This is the tool that touches the work in a 30 t shop press. It is carried by a light box beam, with a hydraulic jack standing on top of the beam. Heights count from the beam's top face.

- Beam: rectangular steel tube 50.8 mm high with a 2.5 mm wall. It has a 10.5 mm hole in the top wall and a 45.5 mm hole in the bottom wall, on one vertical line.
- Jack: its flat base rests on the beam, with a centring hole 10.5 mm across and 6 mm deep on that line. The tool must locate it.
- Work supports: two plates 58 mm apart. The tool must pass between them and reach at least 60 mm below the beam.
- Load: 294 kN straight down. The beam's walls can't carry this in bending.
- It is fixed to the beam permanently. 2,000 are needed a year.

The force must go from jack to work without bending the tube. So the nose enters from below and its shoulder butts under the top wall. That wall is only squeezed between the jack's base and the nose.

The body is 45 mm round bar, 121.5 mm long, and stands 73.2 mm out below the beam. It passes the 58 mm gap with 6.5 mm a side. Compression is 294,000 / 1,590 mm² = 185 MPa, and 202 MPa on the tip, where a 1 mm chamfer leaves 43 mm. S355 carries that and welds readily to the tube.

A 10 mm pip rises 7.5 mm from the shoulder: 2.5 mm through the wall and 5 mm into the jack's base, where 1 mm of depth stays free so that the base sits on the beam. Its end is chamfered to find the hole. Both ends are turned on bright bar, and the nose is coated together with the beam.

The part in CadQuery (millimetres):

```python
"""Nose, tip down. Z counts up from the tip; the beam's top face is at Z = 124."""

import cadquery as cq

BEAM_WALL = 2.5
NOSE_D, NOSE_LENGTH, NOSE_CHAMFER = 45, 124, 1
PIP_D = 10
PIP_H = 5

nose = (
    cq.Workplane("XY")
    .circle(NOSE_D / 2)
    .extrude(NOSE_LENGTH - BEAM_WALL)
    .union(cq.Workplane("XY").circle(PIP_D / 2).extrude(NOSE_LENGTH + PIP_H))
    .faces("<Z or >Z")
    .edges()
    .chamfer(NOSE_CHAMFER)
)

result = nose
```
